Design the adjusting screw that meters air out of a cylinder's cushion. Depths run from the top of a fixed threaded ring: M5 x 0.5 down to 6 mm, then a 7.5 mm bore to 13 mm, then a 2.5 mm hole whose edge is the valve seat. Air enters the bore from the side through a 2 mm hole centred at 11.6 mm, and leaves through the seat.

The screw is set with a 2.5 mm hexagon key. It should go from shut to fully open in about three turns, hold its setting, and never come out of the ring. The ring is fitted after the screw's seal, so the screw may be wider below it. An O-ring of 5 x 1.5 mm is available to seal the bore. Pressure is 10 bar, 15 at proof; -20 to 70 °C. Yearly need: 20,000, two for each cylinder.

Fine metering asks for a slim cone and a fine thread. The cone narrows from 3.5 to 1.5 mm over 2.4 mm, and each turn lifts it 0.5 mm. Shut, it touches the 2.5 mm seat halfway along. Three turns up, the tip has just left the seat and about 3.7 mm² is open, more than the 3.1 mm² of the inlet hole, so the needle no longer limits the flow.

A 7.4 mm collar below the thread does two jobs. It carries the O-ring in a groove 2 mm wide and 5.1 mm across at its root, which squeezes the cord by a fifth; this friction also holds the setting. And it meets the ring from below at full opening, so the screw can't come out.

It is turned from C360 brass bar, with a relief between thread and collar, and nickel plated. The socket is broached 2.5 mm deep over a drilled pilot, and countersunk to guide the key.

The model, in FreeCAD:

```python
"""Cushion needle."""

import math

import FreeCAD as App
import Part
from FreeCAD import Vector

EDGE = 0.3
KEY_PLAY = 0.06
CORD_GROOVE_W = 2
CORD_GROOVE_DEPTH = 1.2
VALVE_D = 7.5
VALVE_DEPTH = 14
RETAINER_SUNK = 1
NEEDLE_KEY = 2.5
NEEDLE_SINK_D = 3.4
RETAINER_L = 6
NEEDLE_D, NEEDLE_PITCH, NEEDLE_RELIEF_D, NEEDLE_RELIEF_L = 5, 0.5, 4.2, 1.1  # M5 x 0.5
NEEDLE_KEY_DEPTH, NEEDLE_PILOT_DEPTH = 2.5, 3
COLLAR_D, COLLAR_L, STEM_D, CONE_TIP_D, CONE_L = 7.4, 3.6, 3.5, 1.5, 2.4
TURNS_TO_SHUT, TURNS_TO_OPEN = 2, 1
COLLAR_Z = -RETAINER_L - TURNS_TO_OPEN * NEEDLE_PITCH
NEEDLE_L = VALVE_DEPTH - RETAINER_SUNK - TURNS_TO_SHUT * NEEDLE_PITCH + CONE_L / 2

ORIGIN = Vector(0, 0, 0)
UP = Vector(0, 0, 1)
DOWN = Vector(0, 0, -1)


def section(*points):
    """A half section through (radius, z) points, to revolve about z."""
    corners = [Vector(r, 0, z) for r, z in points]
    return Part.Face(Part.makePolygon(corners + corners[:1]))


def band(inner_d, outer_d, z, width):
    """The half section of a plain ring or groove whose middle is at z."""
    low, high = z - width / 2, z + width / 2
    return section((inner_d / 2, low), (outer_d / 2, low), (outer_d / 2, high), (inner_d / 2, high))


under = COLLAR_Z - COLLAR_L
needle = section((0, 0), (NEEDLE_D / 2 - EDGE, 0), (NEEDLE_D / 2, -EDGE), (NEEDLE_D / 2, COLLAR_Z), (COLLAR_D / 2, COLLAR_Z),
                 (COLLAR_D / 2, under), (STEM_D / 2, under), (STEM_D / 2, CONE_L - NEEDLE_L), (CONE_TIP_D / 2, -NEEDLE_L),
                 (0, -NEEDLE_L)).revolve(ORIGIN, UP, 360)
relief = band(NEEDLE_RELIEF_D, VALVE_D, COLLAR_Z + NEEDLE_RELIEF_L / 2, NEEDLE_RELIEF_L)
needle = needle.cut(relief.revolve(ORIGIN, UP, 360))
groove = band(VALVE_D - 2 * CORD_GROOVE_DEPTH, VALVE_D, COLLAR_Z - COLLAR_L / 2, CORD_GROOVE_W)
needle = needle.cut(groove.revolve(ORIGIN, UP, 360))

key_r = (NEEDLE_KEY + KEY_PLAY) / 2 / math.cos(math.pi / 6)
corners = [Vector(key_r * math.cos(i * math.pi / 3), key_r * math.sin(i * math.pi / 3), 0) for i in range(6)]
key = Part.Face(Part.makePolygon(corners + corners[:1]))
needle = needle.cut(key.extrude(DOWN * NEEDLE_KEY_DEPTH))

needle = needle.cut(Part.makeCylinder(NEEDLE_KEY / 2, NEEDLE_PILOT_DEPTH, ORIGIN, DOWN))
needle = needle.cut(Part.makeCone(NEEDLE_SINK_D / 2, 0, NEEDLE_SINK_D / 2, ORIGIN, DOWN))

result = needle.removeSplitter()
Part.show(result)
```
